The wrist of a palletizing robot is a one-piece fork that swings on the forearm's tip, and this axle joins the two. Measured from the fork's middle, the near cheek runs from 60 to 103 mm and has a round outer seat of 112 mm, the far cheek runs from 60 to 106 mm, and both have 60 mm bores; between them sits a tapered roller pair of 50 mm bore, 84 mm over its cones, with a lip seal for a 60 mm shaft at 46 to 54 mm on each side. A separate sleeve, 60 mm outside, slides in the far cheek and must be drawn against the cones to clamp them, while the joint carries 15 kN across and a tilting moment of 2 kN m, in dust and washdown.

Since the fork is one piece, the axle has to enter through a cheek. It goes in from the near side, so its diameters only step down: a 100 mm flange, a 60 mm length that fills the cheek and carries the seal, then 50 mm for the cones. The shoulder between the last two stops the near cone.

The 50 mm journal runs 24 mm past the cones, so the sleeve can slide over it. An M16 thread in its end, 28 mm deep, takes the screw that draws the sleeve up. The clamping therefore doesn't depend on the fork's width.

Six M6 screws on an 80 mm circle hold the flange, which is 13 mm thick with sunk heads. The near cheek takes 7.5 kN plus 2,000 / 0.165 = 12 kN. At 40 mm from the cone's end that bends the 50 mm section to 64 MPa, which is light for 42CrMo4. Journal, seal track and flange face are turned in one chucking, so they run true.

CAD program (CadQuery, mm):

```python
"""Wrist axle: z = 0 lies 106 mm from the fork's middle on the near side, 3 mm outside the near cheek's seat, and z points out of the fork."""

import cadquery as cq

PITCH = {3: 0.5, 4: 0.7, 5: 0.8, 6: 1, 8: 1.25, 10: 1.5, 12: 1.75, 16: 2}
TAP_DRILL = {3: 2.5, 4: 3.3, 5: 4.2, 6: 5, 8: 6.8, 10: 8.5, 12: 10.2, 16: 14}
CLEAR = {3: 3.4, 4: 4.5, 5: 5.5, 6: 6.6, 8: 9, 10: 11, 12: 13.5, 16: 17.5, 20: 22}
SINK = {4: 8, 5: 10, 6: 11, 8: 15, 10: 18, 12: 20, 16: 26}

HUB_SEAL = (60, 72, 8)
WRIST_PAIR = (50, 80, 84)
CHEEK, AXLE_FLANGE, AXLE_SCREWS, AXLE_LAP = (60, 96, 106), (100, 10), (6, 80, 30), 24
AXLE_LET_IN = 3                          # the near cheek is faced this much lower than the far one, so the axle's flange starts this far below z = 0


def tapped(size, depth):
    """A blind thread, down from z = 0, and the tap drill's hole under it."""
    core, end = TAP_DRILL[size] / 2, depth + 2 * PITCH[size]
    return (
        cq.Workplane("XZ")
        .polyline([(0, 0), (size / 2, 0), (size / 2, -depth), (core, -depth), (core, -end), (0, -end - 0.6 * core)])
        .close()
        .revolve(360, (0, 0), (0, 1))
    )


AXLE_RACE = WRIST_PAIR[2] / 2 - CHEEK[2]
AXLE_END = AXLE_RACE - WRIST_PAIR[2] - AXLE_LAP

shaft = (
    cq.Workplane("XY", origin=(0, 0, AXLE_END))
    .circle(WRIST_PAIR[0] / 2 - 0.01)
    .extrude(AXLE_RACE - AXLE_END)
    .faces("<Z").edges().chamfer(1)
)

seal_seat = (
    cq.Workplane("XY", origin=(0, 0, AXLE_RACE))
    .circle(HUB_SEAL[0] / 2 - 0.02)
    .extrude(-AXLE_LET_IN - AXLE_RACE)
    .faces("<Z").edges().chamfer(1)
)

count, diameter, start = AXLE_SCREWS
flange = (
    cq.Workplane("XY", origin=(0, 0, -AXLE_LET_IN))
    .circle(AXLE_FLANGE[0] / 2)
    .extrude(AXLE_FLANGE[1] + AXLE_LET_IN)
    .faces(">Z").edges().chamfer(2)
    .faces(">Z").workplane(origin=(0, 0, AXLE_FLANGE[1]))
    .polarArray(diameter / 2, start, 360, count)
    .cboreHole(CLEAR[6], SINK[6], 6 + 0.5)
)

thread = tapped(16, 28).rotate((0, 0, 0), (1, 0, 0), 180).translate((0, 0, AXLE_END))

result = flange.union(seal_seat).union(shaft).cut(thread)
```
